This is the outer skin of a pool skimmer's flooded port pontoon; x runs to port from the centre line, y aft, z up from the keel, in mm. It meets the inner hull along the keel (x 180 at the bow, 159 at y 40, 112 at the stern), steps in at z 80 to 92 to the deck's edge (x 157 to 78), and is held at (190, -116, 36), (162, -112, 121), (182, 25, 36), (152, 150, 16), (126, 214, 82) and (98, 245, 94). The nose joins at y -175, leaning 13°; a fin tip at (193, 198), turned 15°, held at (203, 150, 50) and (210, 124, 50). A hand opening has y, z corners (-39, 115), (177, 93), (189, 133), (-38, 133). A 64 mm thruster outlet at x 110, z 40 peaks at z 80. A bumper bracket's 24 x 2.8 end reaches (214, -177, 79), sharing 150 N. Sun and chlorine; 20,000 yearly.

A large curved skin in sun and chlorinated water suits ASA, injection moulded with a 2.5 mm wall. The mould opens sideways, so everything inside points along x.

At the six holding points, bosses of 6.5 mm with 2.3 mm pilots grow from the inside of the skin. Their 2.9 mm thread-forming screws come from the inner hull, and no head shows outside. The root of the fin is part of the shell. Two 3.4 mm holes let screws pass outward into the fin tip before the pontoon is closed, with a recess outside each for the tip's boss. The back of each recess, inside the shell, is 11 mm across at its free end and grows by 1° a side toward the skin, so that the mould's core draws off it; tapered the other way, it would be an undercut of up to 0.07 mm.

A frame with 1.5 mm walls takes the bracket's end, so a knock enters the skin along a rib rather than at a point. The hand opening is drafted toward the outside. The stern is cut round the thruster outlet with a peak above it for the thruster's upper screw. A small flat on the keel takes the gate.

The model, in CadQuery:

```python
"""Side shell port."""

import math
import cadquery as cq

PORT, AFT, UP = cq.Vector(1, 0, 0), cq.Vector(0, 1, 0), cq.Vector(0, 0, 1)
WALL = 2.5
DRAFT, FINE_DRAFT = 1, 0.6  # walls; ribs and deep bores
SEAM = 0.3  # gap between neighbouring covers
PILOT = 2.3
CLEAR = 3.4
BOSS = 6.5
SOCKET = 7  # takes a boss of the mating piece
CROWN_R, CROWN_Y, CROWN_Z = 3400, 50, 163
DECK_EDGE = [(-231, 157, 0), (-150, 156, 1.5), (-50, 150, 4.5), (50, 139, 5), (150, 119, 4.5), (230, 97, 2.5), (286, 79, 0.5)]  # y, half width, fall toward the edge
PONTOON = [
    (-215, 179, 185, 129, 218, 68, 180, 9, 140),
    (-175, 179, 185, 129, 218, 68, 180, 9, 140),
    (-130, 177, 182, 124, 218, 68, 177, 5, 140),
    (-40, 171, 174, 117, 216, 66, 168, 0, 134),
    (40, 163, 163, 110, 208, 62, 159, 0, 131),
    (120, 150, 148, 102, 196, 57, 148, 0, 90),
    (180, 136, 134, 96, 184, 53, 136, 0, 74),
    (240, 119, 116, 91, 166, 48, 119, 1, 74),
    (295, 98, 96, 88, 138, 45, 102, 3, 73),
]
PARTING_STEP = (80, 92)
KEEL_LAND_Y = 40
NOSE_SEAM_Y, NOSE_LEAN = -175, 13  # the seam at z = 0, and its lean
NOSE_TIP = (179, -256, 104)
SCOOP = [(150, -193, 132), (165, -189, 130), (180, -186, 127), (195, -186, 124), (215, -188, 121)]  # x, y of its wall, z of its floor
SCOOP_R = 13
OPENING = [(-39, 115), (177, 93), (189, 133), (-38, 133)]  # y, z of the side opening's corners
TRANSOM_Y, TRANSOM_LEAN = 262, 10
FIN_AT, FIN_TURN, FIN_END = (193, 198), 15, 231  # aft end of the fin's seam, the seam's angle, the tip's x
FIN = [(-44, -17, 172, 29, 83), (-22, -8, 135, 36, 74), (-11, -4, 116, 38.5, 66), (0, 0, 100, 40, 60), (18, 6, 80, 41.2, 57), (44, 14, 52, 42.5, 55)]  # out from the seam; aft and fore edge; bottom, top
FIN_SCREWS = [(203, 150, 50), (210, 124, 50)]
SHELL_SCREWS = [(190, -116, 36), (162, -112, 121), (182, 25, 36), (152, 150, 16), (126, 214, 82), (98, 245, 94)]  # where the halves meet
WHEEL_AT = (180, -245, 92)
WHEEL_H = 21
END_PLAY = 0.5
PRONG = 3.5
WING_X, WING_Y, WING_SEAT = 34, (55.5, 79.5), 4.5  # the arm's wing from the wheel's centre, and its depth in each pocket
THRUSTER_AT = (110, 228, 40)
DUCT_D = 57
GUARD_SCREW = 35


def slope(degrees):
    return math.tan(math.radians(degrees))


def between(rows, at):
    """The row at that place, on curves through the rows that never overshoot them."""
    rates = [[(v - u) / (b[0] - a[0]) for u, v in zip(a, b)] for a, b in zip(rows, rows[1:])]
    ways = [rates[0], *([2 * p * q / (p + q) if p * q > 0 else 0 for p, q in zip(a, b)] for a, b in zip(rates, rates[1:])), rates[-1]]
    k = max([0] + [i for i, row in enumerate(rows[:-1]) if row[0] <= at])
    h = rows[k + 1][0] - rows[k][0]
    t = (at - rows[k][0]) / h
    return [(1 + 2 * t) * (1 - t) ** 2 * a + t * (1 - t) ** 2 * h * p + t * t * (3 - 2 * t) * b + t * t * (t - 1) * h * q for a, b, p, q in zip(rows[k], rows[k + 1], ways[k], ways[k + 1])]


def steps(first, last, count):
    return [first + (last - first) * k / (count - 1) for k in range(count)]


def fair(points):
    """A fair curve inside a polygon (a uniform cubic B-spline), from its first corner to its last."""
    knots = [(a + b * 4 + c) * (1 / 6) for a, b, c in zip(points[1:], points[2:], points[3:-1])]
    knots[0] = (points[1] * 3 + points[2] * 7 + points[3] * 2) * (1 / 12)
    knots[-1] = (points[-4] * 2 + points[-3] * 7 + points[-2] * 3) * (1 / 12)
    through = [points[0], *knots, points[-1]]
    tangents = [(points[1] - points[0]) * 3, (points[-1] - points[-2]) * 3]
    return cq.Edge.makeSpline(through, tangents=tangents, parameters=[float(k) for k in range(len(through))], scale=False)


def lines(*points):
    return [cq.Edge.makeLine(a, b) for a, b in zip(points, points[1:])]


def moved_in(frames, wall, along, closed=False):
    """Frames of corners in parallel planes, a wall further in; the wall grows where the skin slopes along the loft."""
    out = []
    for i, frame in enumerate(frames):
        before, after, n, moved = frames[max(i - 1, 0)], frames[min(i + 1, len(frames) - 1)], len(frame), []
        for j, p in enumerate(frame):
            sides = [along.cross(frame[(k + 1) % n] - frame[k]).normalized() for k in (j - 1, j) if closed or 0 <= k < n - 1]
            inward = (sides[0] + sides[-1]).normalized()
            run = after[j] - before[j]
            moved.append(p + inward * (wall * math.hypot(1, run.dot(inward) / run.dot(along)) / math.sqrt(inward.dot(sides[0]))))
        out.append(moved)
    return out


def spun(profile, at, way):
    """A profile of (radius, length) turned about the line from at along way."""
    turned = cq.Workplane("XZ").polyline(profile).close().revolve(360, (0, 0, 0), (0, 1, 0))
    return turned.val().moved(cq.Location(cq.Plane(at, normal=way)))


def rod(at, way, length, d, draft=0):
    """A round of diameter d at its start, which grows along way by the draft."""
    return spun([(0, 0), (d / 2, 0), (d / 2 + length * slope(draft), length), (0, length)], at, way)


def boss(at, way, length, d=BOSS):
    """A screw boss from its tip toward its root, with lead-ins on pilot and rim."""
    lean = length * slope(FINE_DRAFT)
    return spun([(PILOT / 2 + 0.35, 0), (d / 2 - 0.3, 0), (d / 2, 0.3), (d / 2 + lean, length), (PILOT / 2 - lean, length), (PILOT / 2, 0.6)], at, way)


def behind(plane, reach=700):
    """All that lies behind a plane."""
    return cq.Workplane(plane).rect(2 * reach, 2 * reach).extrude(-reach)


def crown_z(y):
    return CROWN_Z - CROWN_R + math.sqrt(CROWN_R ** 2 - (y - CROWN_Y) ** 2)


def deck_x(y):
    return between(DECK_EDGE, y)[1]


def outer_corners(y):
    """The pontoon's outer side from the deck's edge over shoulder, waist and beam to the keel."""
    _, shoulder, waist, waist_z, beam, beam_z, keel, keel_z, _ = between(PONTOON, y)
    edge, top = deck_x(y) + SEAM, crown_z(y) - between(DECK_EDGE, y)[2]
    corners = [(edge, top - 0.5), (edge + 0.4 * (shoulder - edge), top - 3), (shoulder - 2, top - 10), (shoulder + 1, top - 19), (waist, (top - 19 + waist_z) / 2), (waist + 2, waist_z - 2),
               (beam - 9, waist_z - 15), (beam + 1.5, beam_z + 8), (beam + 1, beam_z - 24), (keel + 0.45 * (beam - keel), keel_z + 3), (keel, keel_z)]
    return [cq.Vector(x, y, z) for x, z in corners]


STATIONS = steps(PONTOON[0][0], PONTOON[-1][0], 24)


def parting_corners(y, out=0):
    """Where side shell and inner hull meet: up from the keel, then in to the deck's edge."""
    keel, edge = between(PONTOON, y)[6] + out, deck_x(y) + SEAM + out
    return [cq.Vector(keel, y, PARTING_STEP[0]), cq.Vector(edge, y, PARTING_STEP[1])]


def flank(wall=0):
    """The outer half of the pontoon; with a wall, the room in it."""
    frames, sections = moved_in([outer_corners(y) for y in STATIONS], wall, AFT), []
    for y, frame in zip(STATIONS, frames):
        ends = [frame[0] - PORT * (2 * wall), frame[-1] - PORT * (2 * wall)]
        sections.append(cq.Wire.assembleEdges([fair([ends[0], *frame[1:-1], ends[1]]), *lines(ends[1], *parting_corners(y, -2 * wall), ends[0])]))
    return cq.Workplane(obj=cq.Solid.makeLoft(sections))


def nose_seam(draft=0):
    """The seam between pontoon and nose, facing forward."""
    return cq.Plane((NOSE_TIP[0], NOSE_SEAM_Y, 0), normal=(slope(draft), -1, -slope(NOSE_LEAN)))


def transom(wall=0, draft=3):
    return cq.Plane((between(PONTOON, TRANSOM_Y)[6], TRANSOM_Y - wall, 0), normal=(slope(draft), 1, -slope(TRANSOM_LEAN)))


def scoop(wall=0):
    """The hollow that ends the shoulder above the nose."""
    sections, r = [], SCOOP_R + wall
    for x, y, z in (between(SCOOP, x) for x in steps(SCOOP[0][0], SCOOP[-1][0], 6)):
        y, z = y + 1.1 * wall, z - 1.1 * wall
        a, b, bend = cq.Vector(x, y, z + r), cq.Vector(x, y - r, z), r * (1 - math.sqrt(0.5))
        arc = cq.Edge.makeThreePointArc(a, cq.Vector(x, y - bend, z + bend), b)
        sections.append(cq.Wire.assembleEdges([arc, *lines(b, cq.Vector(x, -230, z), cq.Vector(x, -230, 175), cq.Vector(x, y, 175), a)]))
    return cq.Workplane(obj=cq.Solid.makeLoft(sections))


def opening():
    """The long opening under the shoulder, drafted toward the outside."""
    mouths = []
    for x, grow in ((90, -1.2), (220, 0.8)):
        mouth = cq.Workplane("YZ", origin=(x, 0, 0)).polyline(OPENING).close().offset2D(grow, "intersection").val()
        mouths.append(mouth.fillet2D(2, mouth.Vertices()))
    return cq.Workplane(obj=cq.Solid.makeLoft(mouths, True))


FIN_OUT = cq.Vector(math.cos(math.radians(FIN_TURN)), math.sin(math.radians(FIN_TURN)), 0)
FIN_FORE = FIN_OUT.cross(UP)


def fin_seam(out=0):
    return cq.Plane(cq.Vector(*FIN_AT, 0) + FIN_OUT * out, normal=FIN_OUT)


def fin(wall=0):
    """The swept fin from inside the pontoon to its tip."""
    frames = []
    for out, aft, fore, low, high in (between(FIN, u) for u in steps(FIN[0][0], FIN[-1][0], 9)):
        mid, edge = (low + high) / 2, 0.3 * (high - low)
        corners = [(aft, mid), (aft, high - 2), (aft + 5, high), (0.5 * fore, high + 2), (fore - 10, high), (fore, mid + edge), (fore, mid), (fore, mid - edge), (fore - 10, low), (0.5 * fore, low - 0.5), (aft + 5, low), (aft, low + 2)]
        frames.append([cq.Vector(*FIN_AT, z) + FIN_OUT * out + FIN_FORE * v for v, z in corners])
    frames = moved_in(frames, wall, FIN_OUT, closed=True)
    whole = cq.Solid.makeLoft([cq.Wire.assembleEdges([fair(f[:7]), fair(f[6:] + f[:1])]) for f in frames])
    return cq.Workplane(obj=whole).intersect(behind(cq.Plane((FIN_END - wall, 160, 0), normal=(1, 0.04, 0))))


def shell_body(wall=0):
    """Flank and fin root, less the scoop; with a wall, the room in them."""
    body = (
        flank(wall)
        .union(fin(wall).intersect(behind(fin_seam(-wall))))
        .intersect(behind(transom(wall)))
        .cut(scoop(wall))
    )
    for at in FIN_SCREWS:  # sockets for the fin tip's bosses; they and their backs grow outward
        body = body.cut(rod(cq.Vector(*at) - PORT * wall, PORT, 12, SOCKET + 1.6 * wall, DRAFT))
    return body


def outlet():
    """The opening in the transom round duct and guard."""
    r, ear = DUCT_D / 2 + 3.6, GUARD_SCREW + 5
    touch = math.acos(r / ear)
    x, y = r * math.sin(touch), r * math.cos(touch)
    return (
        cq.Workplane(cq.Plane((THRUSTER_AT[0], TRANSOM_Y - 3.5, THRUSTER_AT[2]), (-1, 0, 0), (0, 1, 0)))
        .moveTo(x, y)
        .lineTo(0, ear)
        .lineTo(-x, y)
        .threePointArc((0, -r), (x, y))
        .close()
        .extrude(40)
    )


def keel_land():
    """A small flat on the keel, outboard of the joint, that takes the gate."""
    ends = [(between(PONTOON, y)[6] + 0.1, y) for y in (KEEL_LAND_Y - 9, KEEL_LAND_Y + 9)]
    return cq.Workplane("XY").polyline([*ends, *[(x + 1.6, y) for x, y in ends[::-1]]]).close().extrude(1)


def wing_pocket(wall):
    """The frame that takes the outboard end of the wheel arm's wing."""
    x, y, z = WHEEL_AT
    mouth = cq.Plane((x + WING_X - WING_SEAT, y + sum(WING_Y) / 2, z - WHEEL_H / 2 - END_PLAY - PRONG / 2), (0, 1, 0), (1, 0, 0))
    long, high = WING_Y[1] - WING_Y[0] + 0.5, PRONG - 0.1
    depth = 9.7
    lean = 2 * depth * slope(FINE_DRAFT)
    outside = (
        cq.Workplane(mouth)
        .rect(long + 2 * wall, high + 2 * wall)
        .workplane(offset=depth)
        .rect(long + 2 * wall + lean, high + 2 * wall + lean)
        .loft()
    )
    inside = cq.Workplane(mouth).rect(long, high).workplane(offset=depth).rect(long - lean, high - lean).loft()
    return outside.cut(inside)


def make_side_shell_port():
    room = shell_body(WALL).cut(wing_pocket(1.5))
    for at in SHELL_SCREWS:
        room = room.cut(boss(at, PORT, 30))
    shell = (
        shell_body()
        .intersect(behind(nose_seam(FINE_DRAFT)))
        .cut(room)
        .cut(opening())
        .union(keel_land())
    )
    for at in FIN_SCREWS:
        shell = shell.cut(rod(cq.Vector(*at) + PORT, -PORT, 5, CLEAR))
    return shell.cut(outlet())


result = make_side_shell_port()
```
